A small reservoir feeds mineral oil by gravity into a hydraulic cylinder, and its level must be readable from outside. Datum: midway between two M5 threads on a flat vertical pad, up positive.
- Threads 47 mm apart. The pad is 60 mm wide, from 10 mm below to 27 mm above. A barrel above it lies 3 mm behind the pad's face.
- Oil inlet: 13.7 mm up, through a 10 mm hole to a smooth 9.5 mm seat, from 23 to 28 mm behind the face. The joint must not leak.
- Lid: welded on, with a tongue 43.2 x 61.7 mm.
- Holds at least 0.12 litre; dirt that settles should stay out of the inlet.
- Screws must stay tight for years.

4,000 a year.

PP stands mineral oil, lets the level show through and welds well, and at this number a mould pays. The vessel has a 2.2 mm wall and widens upward, so the core draws out and the top fits the lid's tongue with 0.06 mm each side.

A spout 27.5 mm long is moulded on by the slide that also forms the mounting face. It reaches the seat and stops 0.5 mm short of its floor. The 7.1 mm tip carries an O-ring of 1.5 mm cord that seals on its side, squeezed to 1.2 mm, so the joint doesn't depend on how hard the screws pull.

Plastic creeps under screw heads. The ears, 3.9 mm thick at the screws, therefore have 8 mm holes for steel sleeves, 4 mm long, that take the clamping. But these stand 0.1 mm proud, which leaves the ears loose under the screws' washers, and the cup can rock. The sleeves must be 3.8 mm long: the washers then nip the ears by 0.1 mm before they meet the steel, which still keeps the screws tight. Held so, two ribs higher up bear on the pad and stop the tall cup from rocking. Below the spout the room goes on down as a sump, where dirt settles.

The part in CadQuery (millimetres):

```python
"""Oil cup. The origin is on the pad's face, 3 mm below the brief's datum; x points into the pad, z up."""

import cadquery as cq

CUP_PAD_W = 60
CUP_Z, CUP_PITCH, CUP_SCREW_Z = 203, 47, 3
PORT_Z = 219.7
OIL_PORT = 5
SPOUT_SEAT = 9.5
CUP_WALL = 2.2
CUP_BOTTOM = -6
CUP_FLOOR = 11
CUP_STEP = 30
CUP_NECK = 103
CUP_TOP = 111
CUP_EAR = 4
CUP_X, CUP_RIM = -21.75, (47.5, 66, 8)
SLEEVE_D, SPOUT_L, SPOUT_TIP = 8, 27.5, (7.1, 2.5)  # steel sleeves take the screws' load, and the spout seals on its side


def turned(*points):
    """A solid of revolution about the spout's axis through (diameter, x) points."""
    return (
        cq.Workplane("XZ", origin=(0, 0, PORT_Z - CUP_Z))
        .polyline([(x, d / 2) for d, x in points])
        .close()
        .revolve(360, (0, 0), (1, 0))
    )


def cup_shape(inset):
    """The cup's outside, or with inset its room: sump, belly, tall vessel and rim."""
    sump = [(CUP_BOTTOM, -19.4, 34.6, 34, 4), (CUP_FLOOR + 1, -19.4, 35.4, 35, 4)]  # z, middle, depth, width, corner
    belly = [(CUP_FLOOR, -19.4, 35.8, 50, 5), (CUP_STEP + 1, -19.5, 36.4, 51, 5)]
    vessel = [(CUP_STEP, -20, 37.8, 52.8, 5), (CUP_NECK, -20.8, 41.6, 58, 5)]
    rim = [(CUP_NECK - 0.8, -20.8, 41.4, 57.8, 5), (CUP_NECK, CUP_X, *CUP_RIM), (CUP_TOP, CUP_X, CUP_RIM[0] + 0.3, CUP_RIM[1] + 0.3, CUP_RIM[2])]

    def lofted(rows):
        sections = [
            cq.Sketch()
            .rect(deep - 2 * inset, wide - 2 * inset)
            .vertices()
            .fillet(corner - inset)
            .reset()
            .moved(cq.Location(cq.Vector(x, 0, z + inset)))
            for z, x, deep, wide, corner in rows
        ]
        return cq.Workplane("XY").placeSketch(*sections).loft(ruled=True)

    return lofted(sump).union(lofted(belly)).union(lofted(vessel)).union(lofted(rim))


SPOUT = [(SPOUT_SEAT + 0.1, -2), (SPOUT_SEAT - 0.4, SPOUT_L - SPOUT_TIP[1]), (SPOUT_TIP[0], SPOUT_L - SPOUT_TIP[1]), (SPOUT_TIP[0], SPOUT_L)]

pad = (
    cq.Workplane("XY", origin=(0, 0, CUP_BOTTOM))
    .moveTo(-(CUP_EAR - 0.2) / 2, 0)
    .rect(CUP_EAR - 0.2, CUP_PAD_W - 1)
    .workplane(offset=CUP_FLOOR + 1 - CUP_BOTTOM, origin=(0, 0, CUP_BOTTOM))
    .moveTo(-CUP_EAR / 2, 0)
    .rect(CUP_EAR, CUP_PAD_W)
    .loft(ruled=True)
)

# two ribs bear on the pad, so that it can't rock
rib_h = CUP_STEP - CUP_FLOOR - 2
ribs = (
    cq.Workplane("YZ")
    .pushPoints([(s * CUP_PITCH / 3, CUP_FLOOR + rib_h / 2) for s in (-1, 1)])
    .rect(1.6, rib_h)
    .extrude(-2)
)

spout = turned((0, -2), *SPOUT, (0, SPOUT_L))

# the spout's bore, and the holes for the two sleeves
bore = turned((0, -6), (OIL_PORT - 1, -6), (OIL_PORT - 0.3, SPOUT_L + 1), (0, SPOUT_L + 1))
sleeve_holes = (
    cq.Workplane("YZ", origin=(1, 0, 0))
    .pushPoints([(s * CUP_PITCH / 2, CUP_SCREW_Z) for s in (-1, 1)])
    .circle(SLEEVE_D / 2)
    .extrude(-(CUP_EAR + 1))
)

result = (
    cup_shape(0)
    .union(pad)
    .union(ribs)
    .union(spout)
    .cut(cup_shape(CUP_WALL))
    .cut(bore)
    .cut(sleeve_holes)
)
```
